A cargo aircraft's floor frame needs a cross member where each pair of landing legs is bolted on. Two per aircraft, 40 a year.

Datum: the middle of the member's top face; x points away from the cargo bays.

- Side rails: flat inner faces at y = ±356. M10 leg bolts pass through at x = ±56.25, 23 and 85 mm down.
- Floor plate and bulkhead foot lie on top: 5 mm rivets at x = -53, y = ±60, ±180 and ±300.
- A keel ends at x = -79. Its cleat takes two 5 mm rivets at y = ±17, 18 mm down, and brings 1,000 N at mid-span.
- On the rear member a pump rack hangs from the outer face: 5 mm rivets at y = ±75 and ±215, 28 mm down.
- Two upright 20 x 20 mm bars pass through at x = 0, y = ±312.
- Screw heads below reach x = ±76 at y = ±312, from 46 mm down.
- Outdoor use; low mass matters.

The member joins two rails, carries a keel's end and must let two bars through. One folded tray of 3 mm 5052-H32 does this without a weld. It is cut by laser and folded, and its edges are broken on the router.

The long edges fold down 45 mm, which ends 1 mm above the screw heads. The web at the keel can't carry its load alone: 1,000 N x 712 / 4 = 178 N m over 3 x 45² / 6 = 1,012 mm³ gives 176 MPa, over the sheet's least yield of about 160. With the 41 mm of top sheet beside the openings it forms an angle of about 1,550 mm³, and the stress falls to 115 MPa.

The ends fold down 98 mm against the rails, so that both rows of leg bolts pass through them with 7.5 mm of sheet below the lower holes. The bars get 24 mm square windows, 2 mm clear all round. Three openings of 90 x 160 mm lighten the top; they start 16 mm from the floor's rivet row. The rack's holes are in both beams, so there is only one part to stock.

The model, in build123d:

```python
"""Gear beam. Its top face lies at z = 683, and z points up."""

import math
from functools import cache
from build123d import *

X, Y, Z = Vector(1, 0, 0), Vector(0, 1, 0), Vector(0, 0, 1)
BOTH = (1, -1)
CUT = Mode.SUBTRACT
RIVET_HOLE = {4: 4.1, 5: 5.1}
CLEAR = {3: 3.4, 4: 4.5, 5: 5.5, 6: 6.6, 8: 9, 10: 11}
SIDE_Y = 360  # outer faces of the side rails' webs
RAIL_Z = 575
RAIL_H = 108
RAIL_T = 4
RAIL_Y, RAIL_TOP = SIDE_Y - RAIL_T, RAIL_Z + RAIL_H
BEAM_T = 3
SILL_Y = (-300, -180, -60, 60, 180, 300)  # rivet rows across the frame
END_SILL_X = 810
KEEL_CLEAT_RIVET = (15, 17)
GEAR_BEAM_W, GEAR_BEAM_H = 156, 45
KEEL_Z = RAIL_TOP - BEAM_T
LEG_X = 863
HEAD_FACE = 39
THRUST_FLANGE = 7
CHEEK_T = 20
CHEEK_GAP = HEAD_FACE + THRUST_FLANGE + 0.25
CHEEK_X = CHEEK_GAP + CHEEK_T / 2
CHEEK_BOLT_Z = (598, 660)
HANGER_Y = 312
HANGER_W = 20
RACK_RIVET_Y = (-215, -75, 75, 215)
RACK_RIVET_Z = 655


def at(point, way=Z, x=None):
    """A place whose z points along way."""
    return Location(Plane(Vector(point), x_dir=x, z_dir=way))


def chain(points, closed=True):
    """Lines through (u, v) or (u, v, corner radius)."""
    spots, ends = [Vector(*p[:2]) for p in points], []
    for i, p in enumerate(points):
        here, radius = spots[i], p[2] if len(p) > 2 else 0
        if not radius:
            ends.append((here, None, here))
            continue
        a, b = (spots[i - 1] - here).normalized(), (spots[(i + 1) % len(spots)] - here).normalized()
        half = math.radians(a.get_angle(b)) / 2
        ends.append((here + a * (radius / math.tan(half)), here + (a + b).normalized() * (radius / math.sin(half) - radius), here + b * (radius / math.tan(half))))
    edges = []
    for i, (start, middle, end) in enumerate(ends):
        if middle is not None:
            edges.append(Edge.make_three_point_arc(start, middle, end))
        onward = ends[(i + 1) % len(ends)][0]
        if (closed or i + 1 < len(ends)) and (onward - end).length > 1e-6:
            edges.append(Edge.make_line(end, onward))
    return Wire(edges)


def box(u0, u1, v0, v1, r=0):
    """The corners of a rectangle."""
    return [(u0, v0, r), (u1, v0, r), (u1, v1, r), (u0, v1, r)]


def window(u, v, w, h, r=0):
    return box(u - w / 2, u + w / 2, v - h / 2, v + h / 2, r)


def pad(outline, axis, start, end, mode=Mode.ADD):
    """Sketches an outline across an axis (X: y, z; Y: x, z; Z: x, y) and extrudes it from start to end."""
    plane = Plane.YZ if axis == X else Plane.XZ if axis == Y else Plane.XY
    extrude(Pos(axis * start) * (plane * Face(chain(outline))), amount=abs(end - start), dir=axis * (end - start), mode=mode)


def holes(points, d, way, reach=12):
    """Holes along way, which reach so far to both sides of each point."""
    with Locations(*[at(p, way) for p in points]):
        Cylinder(d / 2, 2 * reach, mode=CUT)


def flange(a, b, out, up, t, length, radius=None):
    """Folds a flange toward up, on a sheet that ends radius + t short of the outer corner from a to b; the inside radius is t unless given."""
    a, b, r = Vector(a), Vector(b), radius or t
    section = Plane(a, x_dir=out, z_dir=out.cross(up)) * Face(chain([(-r - t, 0), (0, 0, r + t), (0, length), (-t, length), (-t, t, r), (-r - t, t)]))
    extrude(section, amount=(b - a).length, dir=b - a)


CLEAT_END_RIVETS = [(0, s * KEEL_CLEAT_RIVET[1], -KEEL_CLEAT_RIVET[0]) for s in BOTH]


def keel_end_holes(x):
    holes([(x, y, KEEL_Z + z) for _, y, z in CLEAT_END_RIVETS], RIVET_HOLE[5], X)


@cache
def make_gear_beam():
    t, w, y = BEAM_T, GEAR_BEAM_W / 2, RAIL_Y
    with BuildPart() as beam:
        pad(box(2 * t - w, w - 2 * t, 2 * t - y, y - 2 * t), Z, RAIL_TOP - t, RAIL_TOP)
        for s in BOTH:
            flange((s * w, 2 * t - y, RAIL_TOP), (s * w, y - 2 * t, RAIL_TOP), X * s, -Z, t, GEAR_BEAM_H)
            flange((2 * t - w, s * y, RAIL_TOP), (w - 2 * t, s * y, RAIL_TOP), Y * s, -Z, t, RAIL_H - 10)
        holes([(a * CHEEK_X, b * y, z) for a in BOTH for b in BOTH for z in CHEEK_BOLT_Z], CLEAR[10], Y)
        holes([(END_SILL_X - LEG_X, v, RAIL_TOP) for v in SILL_Y], RIVET_HOLE[5], Z)
        holes([(w, v, RACK_RIVET_Z) for v in RACK_RIVET_Y], RIVET_HOLE[5], X)
        keel_end_holes(-w)
        for s in BOTH:
            pad(window(0, s * HANGER_Y, HANGER_W + 4, HANGER_W + 4, 2), Z, RAIL_TOP - t, RAIL_TOP, CUT)
        for v in (-190, 0, 190):  # lightening holes
            pad(window(8, v, 90, 160, 30), Z, RAIL_TOP - t, RAIL_TOP, CUT)
    return beam.part


result = make_gear_beam()
```
